Elevation of a robot's tool mount is set by a worm drive that must stay put when the motor is off. The bronze wheel is bought: module 1, 33 teeth, 36.8 mm in outside diameter, throated to 36 mm in the middle of its face, cut for a right-hand, single-start worm of 14 mm pitch diameter at 24 mm between axes. Along the worm's axis, from the wheel's centre, a bearing of bore 6 sits at -23 to -18 mm and one of bore 7 at 20.7 to 25.7 mm. A driving gear of bore 5 fills -35.5 to -26.5 mm, with a set screw at -33 mm. The worm goes in from the bore-7 end through a 16.5 mm hole. A clutch limits the wheel to 9 N m, and the worm turns at up to 70 rpm in grease. Play at the wheel should be about 0.05 mm. Fifty a year.

Self-holding comes from the lead: 3.14 mm on a 14 mm pitch diameter is an angle of 4.1 degrees, and the worm then holds at any friction above about 0.07. I turn it from stainless 303, which runs against bronze and cuts a clean thread on the lathe, with the tailstock in a centre hole.

The thread is 16 outside, so it passes the 16.5 hole, and 11.5 at the root. Where the wheel dips into it, the wheel's chord in the middle of its face is 2 x √(18² - 16²) = 16.5 mm, and the full thread is 19 long. The gaps are cut 0.05 wider than half the lead, for the play.

At 9 N m the wheel pushes with 9/0.0165 = 545 N along the axis. A shoulder behind each bearing takes it, one for each direction. The diameters step 5, 6, 7, so each part slides over its own seat only. A flat 0.5 deep on the 5 mm end takes the gear's set screw.

The model, in CadQuery:

```python
"""Worm."""

import math
import cadquery as cq

HOUSING_L = 52
HOUSING_WALL = 3
MODULE = 1
WORM_PD = 14
WORM_LEAD, WORM_PLAY = math.pi * MODULE, 0.05  # all the play at the wheel: 3 mm for each metre from the wheel's axis
WORM_L = 20
WORM_SHIM = 0.3
GEAR_FACE = 4
GEAR_HUB = 5
CENTRE_HOLE = 2.2


def half_section(outline):
    """The sketch that is revolved about z, from points (diameter, z)."""
    return cq.Workplane("XZ").polyline([(d / 2, z) for d, z in outline]).close()


def centre_hole(z, inward):
    """The points of a 60 degree centre hole in an outline, from the axis out."""
    return [(0, z + inward * CENTRE_HOLE), (2 * CENTRE_HOLE * math.tan(math.radians(30)), z)]


HALF_L = HOUSING_L / 2
GEAR_BORE = 5
GEAR_X = -HALF_L - 0.5
WORM_TIP, WORM_D, WORM_NECK = GEAR_X - GEAR_FACE - GEAR_HUB, WORM_PD + 2 * MODULE, 9.8
WORM_SHOULDER = HOUSING_WALL + 5 - HALF_L
WORM_FRONT = [(GEAR_BORE - 0.8, WORM_TIP), (GEAR_BORE - 0.02, WORM_TIP + 0.4), (GEAR_BORE - 0.02, GEAR_X), (5.6, GEAR_X), (6, GEAR_X + 0.5), (6, WORM_SHOULDER), (8.6, WORM_SHOULDER), (WORM_NECK, WORM_SHOULDER + 1)]
WORM_END = HALF_L - WORM_SHIM
WORM_REAR = [(6.2, WORM_END), (7, WORM_END - 0.4), (7, WORM_END - 5), (WORM_NECK, WORM_END - 5)]
WORM_BLANK = [(WORM_NECK, WORM_L / 2 + 2), (11.5, WORM_L / 2 + 2), (WORM_D, WORM_L / 2 - 0.5)]
WORM_DEPTH, WORM_FLAT = 2.25 * MODULE, (GEAR_BORE / 2 - 0.5, WORM_TIP, WORM_TIP + GEAR_HUB)
WORM_ROOT = WORM_LEAD / 2 + WORM_PLAY - 2.5 * MODULE * math.tan(math.radians(20))

root, mouth = WORM_D / 2 - WORM_DEPTH, WORM_ROOT + 2 * (WORM_DEPTH + 0.3) * math.tan(math.radians(20))
turn = (
    cq.Workplane("XZ")
    .polyline([(root, -WORM_ROOT / 2), (WORM_D / 2 + 0.3, -mouth / 2), (WORM_D / 2 + 0.3, mouth / 2), (root, WORM_ROOT / 2)])
    .close()
    .sweep(cq.Wire.makeHelix(WORM_LEAD, WORM_LEAD, WORM_PD / 2), isFrenet=True)
)

worm = half_section(
    [*centre_hole(WORM_TIP, 1), *WORM_FRONT, *[(d, -z) for d, z in WORM_BLANK], *WORM_BLANK[::-1], *WORM_REAR[::-1], (0, WORM_END)]
).revolve(360, (0, 0, 0), (0, 1, 0))
for k in range(-5, 4):
    worm = worm.cut(turn.translate((0, 0, (k + 0.5) * WORM_LEAD)))
worm = worm.cut(
    cq.Workplane("XY", origin=(0, WORM_FLAT[0], WORM_TIP)).box(GEAR_BORE, 1, GEAR_HUB, centered=(True, False, False))
)

result = worm
```
